Design the fixed thread for a removable boom on a spacecraft model. An M1.6 screw comes down from above and is tightened to 0.08 N m, about 250 N, many times over the model's life.

Take the deck's top as zero, up positive. The deck is 1 mm thick with a 4.4 mm hole. Under it a resin spoke runs from -1 to -4 mm, with a 3.8 mm hole; from below, a hexagonal pocket 5.2 mm across flats reaches up to -3 mm. Your part goes in from below and is glued.

A metal bush stands on your part at +1.4 mm; its seat runs from 2 to 3 mm in diameter. The boom's bracket, with a 3.8 mm hole from +0.4 mm up, must find its place on your part too. The screw's tip comes down to -1.6 mm. The pair may weigh half a gram. We need 48 a year.

One shouldered nut does three jobs: thread, seat and dowel. I turn it from 5 mm hexagon bar, so the collar's flats come with the stock. In the pocket they take the screw's 80 N mm, and the glue isn't asked to. The collar is 1 mm thick and bears up against the spoke.

From the shoulder a 3.6 mm barrel rises 4.4 mm, through spoke and deck, to the bush's seat at +1.4 mm. Its last millimetre enters the bracket and places it. A 0.3 mm chamfer at the top leads the bracket on.

The nut is tapped right through and the screw engages 3 mm of it. That spreads 250 N over about 7.5 mm² of thread, or 33 MPa, with a 1 mm wall outside. A small countersink keeps the first thread from lifting a burr into the seat. In 6061-T6 aluminium the pair weighs 0.3 g; in brass it would be 0.9 g.

The part in FreeCAD (millimetres):

```python
"""Boom nut. A shouldered nut, tapped through: its collar bears under the spoke, and a sleeve seats on the end of its barrel. z = 0 is the shoulder."""

import math

import FreeCAD as App
import Part
from FreeCAD import Vector

LEAD_IN = 0.3
DRUM_L = 30.5
DECK_T = 1
DECK_Z = DRUM_L + DECK_T
SCREW_D = 1.6
TAP_DRILL = 1.25
SOCKET_LIFT = 0.4  # the socket stands on the nuts alone, this far clear of the deck
DOWEL_D = 3.6
DOWEL_H = 1
NUT_AF, NUT_H = 5, 1  # the nut's collar, keyed and glued in its trap
SPOKE_H = 3
TRAP_Z = DRUM_L - SPOKE_H + NUT_H
NUT_L = DECK_Z + SOCKET_LIFT + DOWEL_H - TRAP_Z

corner_r = NUT_AF / 2 / math.cos(math.radians(30))
corners = [
    Vector(corner_r * math.cos(math.radians(60 * i)), corner_r * math.sin(math.radians(60 * i)), 0)
    for i in range(6)
]
collar = Part.Face(Part.makePolygon(corners + corners[:1])).extrude(Vector(0, 0, -NUT_H))

barrel = Part.makeCylinder(DOWEL_D / 2, NUT_L)
barrel = barrel.makeChamfer(LEAD_IN, [e for e in barrel.Edges if e.CenterOfMass.z > NUT_L - 0.01])
nut = collar.fuse(barrel).removeSplitter()

sink_r = TAP_DRILL / 2 + LEAD_IN
hole = Part.makeCylinder(SCREW_D / 2, NUT_L + NUT_H + 2, Vector(0, 0, -NUT_H - 1))
sink = Part.makeCone(0, sink_r, sink_r, Vector(0, 0, NUT_L - sink_r))  # 90 degrees
nut = nut.cut(hole).cut(sink)

result = nut
Part.show(result)
```
